A robot gripper's housing is open below and needs a cover that also carries its circuit board. Sizes are from the wrist's axis, x to the front; heights from the housing's lower rim, up.

1. Housing outline: radius 47.5 round the axis, widening to 112 mm at x = 85, then straight on to its front, x = 130, where the corners have a radius of 6 mm. Three M3 threads in the rim, at (−41.5, 0) and (46, ±46).
2. The front wall, 3 mm thick, has two openings for the jaws, from 7 to 48 mm on each side of the middle. They run down to the rim. The jaws' undersides are at 19 and need 2 mm of air. The lid sensor's lead, 2 mm thick, runs out under the right jaw and reaches down to 16.7; it must stay free. What is open below must be closed.
3. Board: 64 × 40 mm, centred at (10, 0), underside at 6, holes 56 × 32 mm apart for M3 screws.
4. Hands and dishes pass below: keep within 5 mm under the rim, without sharp edges.
5. Need: 60 a year.

Posts, fillers and a rounded skin in one light piece would mean a mould for only 60 a year. I print it in nylon powder, PA12, then smooth and paint it. That needs no tool.

The cover is a plate 2 mm thick with the housing's outline. Its lower edge is rounded to 1.5 mm, and three plain holes take the M3 screws.

At the front, two blocks 2.5 mm thick stand up into the jaws' openings. They end at height 16, which leaves 3 mm under the jaws and 0.7 mm under the sensor's lead, and have 0.3 mm of play at each side, so the cover goes in without forcing.

Four posts, 8 mm across and 6 mm high, carry the board. A screw thread in nylon wears out with repeated service, so each post has a 4 mm hole for a brass insert, melted in. The board then comes off together with the cover.

CAD program (build123d, mm):

```python
"""Gripper cover. z = 0 is the housing's top; its lower rim is z = -40."""

import math
from collections import namedtuple
from functools import cache
from build123d import *

LID = 2
Link = namedtuple("Link", "length root tip height board bosses")
FORE = Link(280, 49, 47.5, 40, 130, [(66, -38), (66, 38), (226, -38), (226, 38)])
BOARD_HOLES = [(x, y) for x in (-28, 28) for y in (-16, 16)]
GRIP_H = 42
GRIP_NOSE = 130
GRIP_HALF = 56
GRIP_SCREWS, GRIP_BOARD = [(-41.5, 0), (46, -46), (46, 46)], (10, 0)
JAW_Y = 29
JAW_RANGE = (-17, 10)
JAW_Z = -15
JAW_T = 6
PITCH = {2: 0.4, 2.5: 0.45, 3: 0.5, 4: 0.7, 5: 0.8, 6: 1, 8: 1.25, 10: 1.5, 12: 1.75}
CLEAR = {2: 2.4, 2.5: 2.9, 3: 3.4, 4: 4.5, 5: 5.5, 6: 6.6, 8: 9, 12: 13}
DOWN = (0, 0, -1)
CUT = Mode.SUBTRACT


def polar(r, angle, x=0, y=0):
    return (x + r * math.cos(math.radians(angle)), y + r * math.sin(math.radians(angle)))


def shifted(points, x, y=0):
    return [(u + x, v + y) for u, v in points]


def at(points, z):
    return [(x, y, z) for x, y in points]


def both_sides(half):
    """An outline from its half on +y."""
    return half + [(p[0], -p[1], *p[2:]) for p in half[::-1]]


def outline(points):
    """A flat face through corners (x, y) or (x, y, radius)."""
    ends = []
    for before, p, after in zip(points[-1:] + points[:-1], points, points[1:] + points[:1]):
        here = Vector(*p[:2])
        if len(p) == 2:
            ends.append((here, None, here))
            continue
        a, b = ((Vector(*q[:2]) - here).normalized() for q in (before, after))
        half = math.radians(a.get_angle(b)) / 2
        run, rise = p[2] / math.tan(half), p[2] / math.sin(half) - p[2]
        ends.append((here + a * run, here + (a + b).normalized() * rise, here + b * run))
    edges = []
    for (start, middle, end), following in zip(ends, ends[1:] + ends[:1]):
        if middle is not None:
            edges.append(Edge.make_three_point_arc(start, middle, end))
        if (following[0] - end).length > 1e-6:
            edges.append(Edge.make_line(end, following[0]))
    return Face(Wire(edges))


def teardrop(r, half):
    """A circle whose tangents run to the first of these corners on +y, and on round the others."""
    x, y = half[0][:2]
    angle = math.degrees(math.atan2(y, x) + math.copysign(math.acos(r / math.hypot(x, y)), x))
    with BuildSketch() as shape:
        Circle(r)
        points = both_sides([polar(r, angle), *half])
        add(outline(points[::-1] if x > 0 else points))
    return shape.sketch


def prism(face, low, high, mode=Mode.ADD, plane=Plane.XY):
    extrude(plane.offset(low) * face, amount=high - low, dir=plane.z_dir, mode=mode)


def block(x0, x1, y0, y1, z0, z1, r=0, mode=Mode.ADD):
    prism(outline([(x, y, r)[:3 if r else 2] for x, y in ((x0, y0), (x1, y0), (x1, y1), (x0, y1))]), z0, z1, mode)


def disc(d, low, high, spots=((0, 0),), mode=Mode.ADD, plane=Plane.XY):
    add([plane * Pos(x, y, low) * Solid.make_cylinder(d / 2, high - low) for x, y in spots], mode=mode)


def hole(spots, d, depth, way=DOWN, kind="plain"):
    """Holes from their mouths along way. plain: flat-ended or through; reamed: H7 down to the drill's point; sunk: for the countersunk screw Md;
    tap, blind tap: thread Md; seat, blind seat: H7 with a lead-in; pin: H7 with a drilled run-out."""
    r, core = d / 2, (d - PITCH.get(d, 0)) / 2
    if kind == "sunk":
        side = [(1.13 * d, 0), (CLEAR[d] / 2, 1.13 * d - CLEAR[d] / 2), (CLEAR[d] / 2, depth), (0, depth)]
    elif kind == "blind tap":
        side = [(r, 0), (r, depth), (core, depth), (core, depth + 3 * PITCH[d]), (0, depth + 3 * PITCH[d] + 0.6 * core)]
    elif kind == "reamed":
        side = [(r, 0), (r, depth), (0, depth + 0.6 * r)]
    elif kind == "pin":
        side = [(r, 0), (r, depth), (r - 0.1, depth), (r - 0.1, depth + 1), (0, depth + 1 + 0.6 * (r - 0.1))]
    elif "seat" in kind:
        side = [(r + 0.3, 0), (r, 0.3), (r, depth), (0, depth)]
    else:
        side = [(r, 0), (r, depth), (0, depth)]
    cutter = Solid.revolve(Plane.XZ * outline([(0, 0), *side]), 360, Axis.Z)
    add([Plane(spot, z_dir=way) * cutter for spot in spots], mode=CUT)


JAW_NECK = (-5, 9)
JAW_SLOT = (JAW_Y + JAW_RANGE[0] + JAW_NECK[0], JAW_Y + JAW_RANGE[1] + JAW_NECK[1])  # its ends stop the jaw
RACK_Z = JAW_Z - JAW_T


def gripper_outline():
    return teardrop(FORE.tip, [(85, GRIP_HALF, 60), (GRIP_NOSE, GRIP_HALF, 6)])


@cache
def make_gripper_cover():
    top, posts = LID - GRIP_H, shifted(BOARD_HOLES, *GRIP_BOARD)
    with BuildPart() as part:
        prism(gripper_outline(), -GRIP_H, top)
        fillet(part.faces().sort_by(Axis.Z)[0].edges(), 1.5)
        for y0, y1 in (JAW_SLOT, (-JAW_SLOT[1], -JAW_SLOT[0])):
            block(GRIP_NOSE - 2.5, GRIP_NOSE, y0 + 0.3, y1 - 0.3, top, RACK_Z - 3)
        disc(8, top, top + 6, posts)
        hole(at(posts, top + 6), 4, 6)
        hole(at(GRIP_SCREWS, top), CLEAR[3], LID)
    return part.part


result = make_gripper_cover()
```
